This is the inner half of a toy robot's left foot, a shell round a wheeled gearbox. Positions are (back from the ankle axis, up from the floor); widths are from the foot's middle plane, where the outer half joins.

- Gearbox: 9 mm wide on this side, from -55.2 to 9.2, its underside 2.2 up. Pegs of 3 mm at (-32, 16) and (-17, 19.5) reach out to 11.8 and must fix it. Its motor end rises through the foot's top, between -24.3 and -1.5.
- Wheels: 18 mm across, at (-47.7, 9) and (1.7, 9), out to 14.6.
- Shin: a cheek between widths 9.4 and 11.4, with a 6.3 mm hole at (0, 30), turns on this part.
- Two free rollers, 7 mm across and 3.8 wide, on 2.4 mm pins, at (-59.4, 4.5) and (13.4, 4.5).
- Outer half: its 4 mm bosses for 2 mm screws, at (-60.6, 13.6) and (10, 21.4), reach 1 mm into this half.
- Toe stud: an oval of 20.45 by 13.85 mm, glued to the outer half, sits in the top across both halves. Its middle is at (-48.2, 29.8), and it slopes 7° down to the toe.
- The other foot passes close by: stay within 27 mm.
- A 70 N pull sideways on the sole puts 93 N on this cheek, across its hole's axis.
- The sole clears the floor by 2 mm.

Yearly number: 300,000.

The gearbox brings its own bearings, so this shell only has to hold it, cover it and carry the ankle. It is moulded in ABS with 2 mm walls.

Two bosses take the gearbox's pegs. The sole is open under the box, and each wheel runs in an arch with 1 mm round the tyre and 0.6 mm beyond its end.

The ankle's pivot is a hollow 6 mm stub that reaches in from the outer wall to the shin's cheek. With 93 N at 9 mm from its root and a section modulus of 21 mm³, it is stressed to about 40 MPa, close to ABS's 45. Being hollow, it has no thick root that would sink.

Each roller's pin lies half in this shell, in a hole of 2.65 mm. That leaves only 0.8 mm of sole under it. Behind the heel's roller the sole's lower edge runs back to 18.4 mm from the ankle axis, which makes it 1.1 mm thick; if it ended at 17.6, it would be 0.3 mm, which may not fill and would soon chip. The outer half's designer is asked to take that half's edge back by the same 0.8 mm, so that the two meet without a step. Two screws enter from this side, which the other foot hides. This half is 23 mm wide.

The model, in CadQuery:

```python
"""Foot inner left. The origin is on the floor in the foot's middle plane, 24 mm in front of the ankle axis; y runs back, z up, and this half lies at -x."""

import math
import cadquery as cq

WALL = 2
DRAFT = 1
SKIN_DRAFT = 2
BOSS_DRAFT = 0.75
SHUT_OFF = 3
CLEAR, BOSS, WELL, TUBE = 2.3, 4, 4.2, 6.5  # diameters at a screw.
FLOOR, SPIGOT = 1.3, 1  # under a screw's head
FAR = 40  # a height beyond every skin
ANKLE = (24, 30)
ANKLE_D, ANKLE_RING, ANKLE_HALF, ANKLE_OUT = 22, 17, 11.4, 22
ANKLE_PIN = 6
FOOT = [(5, -39.6, 40.6, 19.4, 3, 4.6, 0.5), (17, -39.2, 40, 18.7, 3, 4.4, 0.48), (24, -37.6, 38.2, 17.2, 3, 4, 0.45), (27.6, -35.6, 35.6, 15.3, 3, 3.6, 0.45),
        (29.8, -27.5, 30, 11, 2.8, 3, 0.45), (31, -15, 22, 5, 2.5, 2.5, 0.5)]
# the welt round the sole: z, then (y, half width) from toe to heel. Its lowest edge leaves 1.1 behind the heel roller's pocket.
WELT = [(2.3, [(-41.9, 0), (-40.2, 7.8), (-35.4, 15), (-27.4, 19.6), (-16, 20.6), (-4, 19.6), (6, 18), (16, 18.4), (27, 19.8), (35, 18.6), (39.8, 12.8), (42.4, 0)]),
        (6.8, [(-44.5, 0), (-42.6, 9), (-37.2, 17), (-28, 22), (-16, 23), (-4, 22), (6, 20.3), (16, 20.7), (27, 22.1), (36.6, 21), (42.2, 14.4), (44.2, 0)]),
        (16.5, [(-43.2, 0), (-41.4, 8.6), (-36.2, 16.2), (-27.6, 20.8), (-16, 21.6), (-4, 19.8), (6, 17), (16, 17.4), (27, 19.4), (35.4, 18.4), (40.2, 12.6), (41.8, 0)]),
        (19.6, [(-38.4, 0), (-37, 7), (-32.6, 13), (-25.6, 16.4), (-16, 17.2), (-4, 16.6), (6, 15.2), (16, 15.4), (27, 15.8), (33.4, 14), (37.4, 9.4), (38.8, 0)])]
TOE_STUD, TOE_STUD_SIZE, TOE_STUD_TILT = (-24.2, 29.8), (20.6, 14, 4.2), 7  # length, width, rise
FOOT_SCREWS = [(-36.6, 13.6), (34, 21.4)]
ROLLERS, ROLLER_D, ROLLER_HALF, ROLLER_PIN = {"toe": (-35.4, 4.5), "heel": (37.4, 4.5)}, 7, 1.9, 2.4
MODULE = 0.5
SHIFT = 0.3
PINION = 10
SPUR = 36
AXLE_TEETH = 20
WHEEL_D = 18
WHEEL_X = (9.4, 14.6)
WHEEL_ARCH, ARCH_END, ARCH_BEVEL = WHEEL_D + 2, WHEEL_X[1] + 0.6, 0.8  # the room in the foot for a stretched tyre, with the play of axle and gearbox
CENTRES = MODULE * (PINION + SPUR) / 2
MIDDLE = (1, 13.2)
IDLERS = [(MIDDLE[0] + s * CENTRES, MIDDLE[1]) for s in (-1, 1)]
AXLE_REACH = math.sqrt((MODULE * ((SPUR + AXLE_TEETH) / 2 - SHIFT)) ** 2 - (MIDDLE[1] - WHEEL_D / 2) ** 2)
AXLES = [(y + s * AXLE_REACH, WHEEL_D / 2) for s, (y, z) in zip((-1, 1), IDLERS)]
MOTOR_Z = 35.6
BOX_HALF = 9
BOX_BOTTOM = 2.2
BOX = [(-31.2, BOX_BOTTOM, 4), (33.2, BOX_BOTTOM, 4), (33.2, 13.5, 3), (29, 23.6, 2), (22.5, 24.6), (20, MOTOR_Z + 0.9), (-0.3, MOTOR_Z + 0.9), (-0.3, 24.2), (-25, 24.2, 3), (-31.2, 12.5, 3)]
BOX_PEGS = [(-8, 16), (7, 19.5)]
BOX_PEG_D = 3
BOX_PEG_BOSS = 5.4


def point(u, v, h):
    """The place at (y, z) = (u, v), h out from the parting."""
    return cq.Vector(-h, u, v)


def tan(degrees):
    return math.tan(math.radians(degrees))


def rect(u0, u1, v0, v1, radius=0):
    return [(u0, v0, radius), (u1, v0, radius), (u1, v1, radius), (u0, v1, radius)]


def around(centre, length, width, radius=0):
    return rect(centre[0] - length / 2, centre[0] + length / 2, centre[1] - width / 2, centre[1] + width / 2, radius)


def contour(corners, h, inset=0):
    """A closed wire through corners (u, v) or (u, v, radius), moved inward by inset."""
    flat = [cq.Vector(c[0], c[1]) for c in corners]
    hand = math.copysign(1, sum(a.cross(b).z for a, b in zip(flat, flat[1:] + flat[:1])))
    runs = []
    for k, corner in enumerate(flat):
        come, go = (corner - flat[k - 1]).normalized(), (flat[(k + 1) % len(flat)] - corner).normalized()
        turn = math.atan2(come.cross(go).z, come.dot(go))
        both = come + go
        here = corner + cq.Vector(-both.y, both.x) * (hand * inset / (1 + come.dot(go)))
        if len(corners[k]) > 2 and corners[k][2]:
            radius = max(corners[k][2] - inset * hand * math.copysign(1, turn), 0.2)
            leg = radius * math.tan(abs(turn) / 2)
            runs.append([here - come * leg, here + (go - come).normalized() * (radius * (1 / math.cos(turn / 2) - 1)), here + go * leg])
        else:
            runs.append([here])
    runs = [[point(p.x, p.y, h) for p in run] for run in runs]
    edges = []
    for run, following in zip(runs, runs[1:] + runs[:1]):
        if len(run) > 1:
            edges.append(cq.Edge.makeThreePointArc(*run))
        edges.append(cq.Edge.makeLine(run[-1], following[0]))
    return cq.Wire.assembleEdges(edges)


def prism(corners, h0, h1, draft=DRAFT, inset=0):
    """An outline drawn from height h0, where it has its size, to h1, and tapered by the draft."""
    return cq.Solid.makeLoft([contour(corners, h0, inset), contour(corners, h1, inset + abs(h1 - h0) * tan(draft))], True)


def turned(at, profile):
    """A profile of (radius, height) revolved about an axis."""
    plane = cq.Plane(origin=(0, *at), xDir=(0, 0.79, -0.53), normal=(0, 0.53, 0.79))
    return cq.Workplane(plane).polyline(profile).close().revolve(360, (0, 0, 0), (0, 1, 0)).val()


def spindle(at, *steps):
    """A solid of revolution through steps of (diameter, height)."""
    return turned(at, [(0, steps[0][1]), *[(d / 2, h) for d, h in steps if d], (0, steps[-1][1])])


def post(at, d, h0, h1, draft=DRAFT):
    """A round post or hole, d across at height h0, that tapers toward h1; a negative draft widens it."""
    return spindle(at, (d, h0), (d - 2 * abs(h1 - h0) * tan(draft), h1))


def span(stations, s):
    """The index of the last station that is not beyond s."""
    return sum(t <= s for t in stations) - 1


def running(steps):
    """The distance covered after each step, from 0."""
    run = [0]
    for step in steps:
        run.append(run[-1] + step)
    return run


def through(stations, values):
    """A smooth curve through the values that never overshoots them."""
    rates = [(b - a) / (t - s) for a, b, s, t in zip(values, values[1:], stations, stations[1:])]
    slopes = [rates[0], *(2 * p * q / (p + q) if p * q > 0 else 0 for p, q in zip(rates, rates[1:])), rates[-1]]

    def value(s):
        k = min(max(span(stations, s), 0), len(rates) - 1)
        step = stations[k + 1] - stations[k]
        t = min(max((s - stations[k]) / step, 0), 1)
        return (1 - t) ** 2 * ((1 + 2 * t) * values[k] + t * step * slopes[k]) + t * t * ((3 - 2 * t) * values[k + 1] + (t - 1) * step * slopes[k + 1])
    return value


def arch(place, a0, a1, height, n0, n1, crest, base, lean):
    """A section from a0 over its crest to a1, closed along the parting; n is 2 for an ellipse and 4 for nearly square."""
    fine, top = [], a0 + (a1 - a0) * crest
    for k in range(201):
        t = math.pi * k / 200
        n, half = (n0, a0 - top) if k < 100 else (n1, a1 - top)
        rise = abs(math.sin(t)) ** (2 / n) if 0 < k < 200 else 0
        half -= math.copysign(min(lean * height * rise, 0.4 * abs(half)), half)
        fine.append(place(top + half * abs(math.cos(t)) ** (2 / n), base + (height - base) * rise))
    run = running((b - a).Length for a, b in zip(fine, fine[1:]))
    points = [fine[0]]
    for k in range(1, 12):
        s = run[-1] * k / 12
        i = span(run, s)
        points.append(fine[i] + (fine[i + 1] - fine[i]) * ((s - run[i]) / (run[i + 1] - run[i])))
    points.append(fine[-1])
    ends = [place(a0 + lean, base + 1) - fine[0], fine[-1] - place(a1 - lean, base + 1)]
    curve = cq.Edge.makeSpline(points, tangents=[e.normalized() * (run[-1] / 12) for e in ends], parameters=list(range(13)), scale=False)
    return cq.Wire.assembleEdges([curve, cq.Edge.makeLine(fine[-1], fine[0])])


def skin(rows, inset=0, sections=18):
    """Half of a sculpted body, lofted through rows (station, from, to, height, n at from, n at to, crest) that are stacked along z.
    With an inset it is the room inside, which reaches a little past the parting. All of it has draft."""
    stations = [r[0] for r in rows]
    curves = [through(stations, [r[k] for r in rows]) for k in range(1, 7)]
    first, last, reach = stations[0] + inset, stations[-1] - inset, abs(inset)
    base = -abs(inset) / 2

    def sizes(s):
        near = [(t, math.sqrt(max(reach ** 2 - (t - s) ** 2, 0))) for k in range(-20, 21) for t in [min(max(s + reach * k / 20, stations[0]), stations[-1])]]
        moved = [sign * (min(sign * curve(t) - d for t, d in near) if inset > 0 else max(sign * curve(t) + d for t, d in near)) for sign, curve in zip((-1, 1, 1), curves)]
        return [*moved, *(curve(s) for curve in curves[3:])]

    fine = [(s, *sizes(s)[:3]) for k in range(161) for s in [first + (last - first) * k / 160]]
    run = running(math.hypot(b[0] - a[0], max(abs(p - q) for p, q in zip(a[1:], b[1:]))) for a, b in zip(fine, fine[1:]))
    station, wires = through(run, [f[0] for f in fine]), []
    for k in range(sections):
        s = station(run[-1] * k / (sections - 1))
        tilt = tan(DRAFT) * (1 - 2 * (s - first) / (last - first))
        place = lambda a, h: point(a, s + tilt * h, h)
        steep = max(abs(p - q) for p, q in zip(sizes(min(s + 0.1, last))[:2], sizes(max(s - 0.1, first))[:2])) / 0.2
        wires.append(arch(place, *sizes(s), base, tan(SKIN_DRAFT) * min(math.hypot(1, steep), 3)))
    return cq.Solid.makeLoft(wires)


def tube(at, meet=SPIGOT):
    return post(at, TUBE, meet - SPIGOT, FAR, -BOSS_DRAFT)


def tube_socket(at, meet=SPIGOT):
    return spindle(at, (BOSS + 0.6, meet - SPIGOT - 0.1), (BOSS + 0.15, meet - SPIGOT + 0.3), (BOSS + 0.15, meet))


def well(at, meet=SPIGOT):
    return spindle(at, (CLEAR, meet - 0.2), (CLEAR, meet + FLOOR), (WELL, meet + FLOOR), (WELL + 2 * (FAR - meet) * tan(BOSS_DRAFT), FAR))


def ring_boss(at, base_d, h0, ring_d, h1):
    """A cone that ends in a ring round a shallow button."""
    return spindle(at, (base_d, h0), (ring_d + 0.8, h1 - 0.4), (ring_d, h1), (ring_d - 4, h1), (ring_d - 4.8, h1 - 0.7), (ring_d - 6, h1 - 0.7), (ring_d - 7.4, h1 - 0.2), (0, h1))


def welt(inset):
    """The rim round the sole, chamfered below and above."""
    wires, base = [], -inset / 2
    for k, (z, outline) in enumerate(WELT):
        z += inset * (1, 0.4, -0.4, -1)[k]
        flat = [cq.Vector(*p) for p in outline]
        ways = [cq.Vector(0, 1), *[(b - a).normalized() for a, b in zip(flat, flat[2:])], cq.Vector(0, -1)]
        flat = [p + cq.Vector(w.y, -w.x) * inset for p, w in zip(flat, ways)]
        tilt = tan(DRAFT) * (1, 1, -1, -1)[k]
        points = [point(p.x, z + tilt * (p.y or base), p.y or base) for p in flat]
        ends = [point(tan(SKIN_DRAFT), side * tilt, side) * 8.5 for side in (1, -1)]
        curve = cq.Edge.makeSpline(points, tangents=ends, parameters=[0, 1, 2, 3.2, 4.6, 6, 7.2, 8.4, 9.7, 10.7, 11.7, 13.1], scale=False)
        wires.append(cq.Wire.assembleEdges([curve, cq.Edge.makeLine(points[-1], points[0])]))
    return cq.Solid.makeLoft(wires, True)


def foot_body(inset=0):
    rows = [(FOOT[0][0] - inset * 0.8, *FOOT[0][1:]), *FOOT[1:]]
    cone = [(ANKLE_D - 2 * inset, -inset / 2), (ANKLE_D - 0.5 - 2 * inset, ANKLE_OUT - 7 - inset / 4)]
    ankle = spindle(ANKLE, *cone, (ANKLE_RING + 0.8 - 1.3 * inset, ANKLE_OUT - 1.2 - inset * 0.7))
    return skin(rows, inset, sections=20).fuse(welt(inset), ankle)


def toe_stud_hole():
    length, width, _ = TOE_STUD_SIZE
    return (
        cq.Workplane("XY", origin=(0, 0, -5))
        .ellipse(width / 2, length / 2)
        .extrude(10)
        .rotate((0, 0, 0), (1, 0, 0), TOE_STUD_TILT)
        .translate((0, *TOE_STUD))
        .val()
    )


def foot_cuts():
    chord = 2 * math.sqrt((WHEEL_D / 2 + 0.7) ** 2 - (WHEEL_D / 2 - WELT[0][0] - WALL - 0.4) ** 2)
    return [prism(rect(BOX[0][0] - 0.4, BOX[1][0] + 0.4, -2, 6), -1, BOX_HALF + 0.2, SHUT_OFF),
            *[prism(around((y, 2), chord + 1.1, 8.4), -1, ARCH_END, SHUT_OFF) for y, z in AXLES],
            *[spindle(at, (WHEEL_ARCH + 2 * ARCH_END * tan(BOSS_DRAFT), -1), (WHEEL_ARCH, ARCH_END - ARCH_BEVEL), (WHEEL_ARCH - 2 * ARCH_BEVEL, ARCH_END)) for at in AXLES],
            prism([(-1, 26), (30.6, 26), (30.6, 30.4), (38, 30.4), (38, 45), (-1, 45)], -1, ANKLE_HALF + 0.3, SHUT_OFF, -0.4),
            toe_stud_hole(),
            *[prism(around(at, ROLLER_D + 1.2, ROLLER_D + 1.2, 3), -1, ROLLER_HALF + 0.2) for at in ROLLERS.values()],
            *[post(at, ROLLER_PIN + 0.25, -1, ROLLER_HALF + 2.6, 0) for at in ROLLERS.values()],
            *[post(at, BOX_PEG_D + 0.2, BOX_HALF - 1, 15, BOSS_DRAFT) for at in BOX_PEGS],
            *[tube_socket(at) for at in FOOT_SCREWS],
            *[well(at) for at in FOOT_SCREWS]]


def ankle_pin():
    """A hollow pivot."""
    r, tip, root = ANKLE_PIN / 2, BOX_HALF + 0.15, ANKLE_OUT - 2
    return turned(ANKLE, [(r - 1.1, tip), (r - 0.3, tip), (r - 0.04, tip + 0.25), (r + 0.12, root), (r - 1.25, root)])


def make_foot_inner_left():
    """A shell: its outside, hollowed by the room but for the bosses and ribs inside; then the cuts from within and from without."""
    inside = [*[tube(at, -1) for at in FOOT_SCREWS],
              *[post(at, BOX_PEG_BOSS, BOX_HALF, FAR, -BOSS_DRAFT) for at in BOX_PEGS],
              *[prism(around((y, z + 0.7), 5.2, 4.4, 1), -2, FAR, -BOSS_DRAFT) for y, z in ROLLERS.values()]]
    outside = foot_body().fuse(ring_boss(ANKLE, ANKLE_RING + 1, ANKLE_OUT - 1.6, ANKLE_RING, ANKLE_OUT))
    shell = cq.Workplane(obj=outside).cut(foot_body(WALL).cut(*inside))
    for cut in foot_cuts():
        shell = shell.cut(cut)
    return shell.union(ankle_pin())


result = make_foot_inner_left()
```
